Driven straight by the motor of a servo, this wheel makes the first reduction, about 5.8:1, and passes 0.036 N m at stall to a steel pinion on its own axis; unloaded it turns at 3,300 rpm. Taking its lower face as z = 0 and its axis as centre, the motor pinion (9 teeth, module 0.3, 20 degrees, shift +0.5) stands at 9.1 mm and covers z = -0.8 to 1.4 mm, a 6.0 mm shaft passes at 11.2 mm on the opposite side, and another wheel turns above z = 1.55 mm, with 0.2 mm of end play to allow for. The steel pinion's end has 11 module 0.3 teeth turned down to 3.7 mm across and must be driven without slip; 60,000 wheels are needed a year.

The load is light: 0.036 N m at 7.8 mm radius is 4.6 N on a tooth. Half-hard brass strip is strong enough, so the wheel is blanked from 1.0 mm C260, broached and then hobbed. At 1.0 mm it stays 0.35 mm from the wheel above with all end play taken up.

For 5.8:1 against nine teeth it has 52. Unshifted, the pair would stand at 0.3 x 61 / 2 = 9.15 mm. With the pinion's +0.5, a shift of -0.66 on the wheel brings that to 9.1 mm and makes the tips 15.8 mm across, which leaves 11.2 - 7.9 - 3.0 = 0.3 mm to the passing shaft. The teeth are thinned by 0.06 mm for backlash.

The bore has eleven slots, one for each tooth of the steel pinion, so the torque goes through a form and not through friction. It is 3.66 mm across the slots, 0.04 mm tight on the pinion's tips, which centre the wheel.

CAD program (FreeCAD, mm):

```python
"""First wheel."""

import FreeCAD as App
import Part
from FreeCAD import Vector
from math import acos, asin, cos, degrees, pi, radians, sin, tan

PRESS = 0.04
LIGHT_PRESS = 0.01


class Teeth:
    def __init__(self, module, count, shift, backlash, angle=20, trim=0):
        self.module = module
        self.count = count
        self.shift = shift
        self.backlash = backlash
        self.angle = angle
        self.trim = trim  # turned off the tips, on the diameter, so that they keep a land

    @property
    def tip_d(self):
        return self.module * (self.count + 2 + 2 * self.shift) - self.trim

    @property
    def root_d(self):
        return self.module * (self.count - 2.5 + 2 * self.shift)

    @property
    def base_d(self):
        return self.module * self.count * cos(radians(self.angle))

    def half_tooth(self, d):
        """Half the angle that a tooth covers at diameter d."""
        pressure = radians(self.angle)
        thickness = self.module * (pi / 2 + 2 * self.shift * tan(pressure)) - self.backlash
        roll = acos(min(self.base_d / d, 1))
        return degrees(thickness / (self.module * self.count) + tan(pressure) - pressure - tan(roll) + roll)


class Stub:
    """A pinion's teeth, turned down, key into the broached bore of its wheel, which is centred on their tips."""

    def __init__(self, d, length, pilot, tight=PRESS):
        self.d = d
        self.length = length
        self.pilot = pilot
        self.tight = tight


WHEEL_1 = Teeth(0.3, 52, -0.66, 0.06)
PINION_1 = Teeth(0.3, 11, 0.5, 0.01, trim=0.06)
FACE_1 = 1.0
STUB_1 = Stub(3.7, FACE_1, 3.2)


def polar(r, angle):
    return Vector(r * cos(radians(angle)), r * sin(radians(angle)), 0)


def line(start, end):
    return Part.LineSegment(start, end).toShape()


def arc(points):
    return Part.Arc(*points).toShape()


def toothed(teeth):
    """An involute outline, with a tooth on +x."""
    tip_d = teeth.tip_d
    foot_d = max(teeth.base_d, teeth.root_d)
    flank = [foot_d, foot_d + 0.4 * (tip_d - foot_d), tip_d]
    pitch, foot = 360 / teeth.count, teeth.half_tooth(foot_d)
    edges = []
    for k in range(teeth.count):
        at = k * pitch
        if foot_d > teeth.root_d:
            edges.append(line(polar(teeth.root_d / 2, at - foot), polar(foot_d / 2, at - foot)))
        edges.append(arc([polar(d / 2, at - teeth.half_tooth(d)) for d in flank]))
        edges.append(arc([polar(tip_d / 2, at + side * teeth.half_tooth(tip_d)) for side in (-1, 0, 1)]))
        edges.append(arc([polar(d / 2, at + teeth.half_tooth(d)) for d in reversed(flank)]))
        if foot_d > teeth.root_d:
            edges.append(line(polar(foot_d / 2, at + foot), polar(teeth.root_d / 2, at + foot)))
        edges.append(arc([polar(teeth.root_d / 2, at + a) for a in (foot, pitch / 2, pitch - foot)]))
    return Part.Face(Part.Wire(edges))


def keyed_bore(teeth, stub):
    """The broached bore of a wheel: one slot for each tooth of the stub, tight on their tips."""
    slot = max(d * sin(radians(teeth.half_tooth(d))) for d in (stub.pilot, teeth.module * teeth.count))
    width = round(slot + LIGHT_PRESS, 2)
    inner_r, outer_r = stub.pilot / 2, (stub.d - stub.tight) / 2
    # half the angle that a slot covers at each radius
    inner, outer = (degrees(asin(width / 2 / r)) for r in (inner_r, outer_r))
    pitch = 360 / teeth.count
    edges = []
    for k in range(teeth.count):
        at = k * pitch
        edges.append(line(polar(inner_r, at - inner), polar(outer_r, at - outer)))
        edges.append(arc([polar(outer_r, at + a) for a in (-outer, 0, outer)]))
        edges.append(line(polar(outer_r, at + outer), polar(inner_r, at + inner)))
        edges.append(arc([polar(inner_r, at + a) for a in (inner, pitch / 2, pitch - inner)]))
    return Part.Face(Part.Wire(edges))


teeth = WHEEL_1
face = FACE_1
mate = PINION_1
stub = STUB_1

wheel = toothed(teeth).extrude(Vector(0, 0, face))
bore = keyed_bore(mate, stub).extrude(Vector(0, 0, face))

result = wheel.cut(bore)
Part.show(result)
```
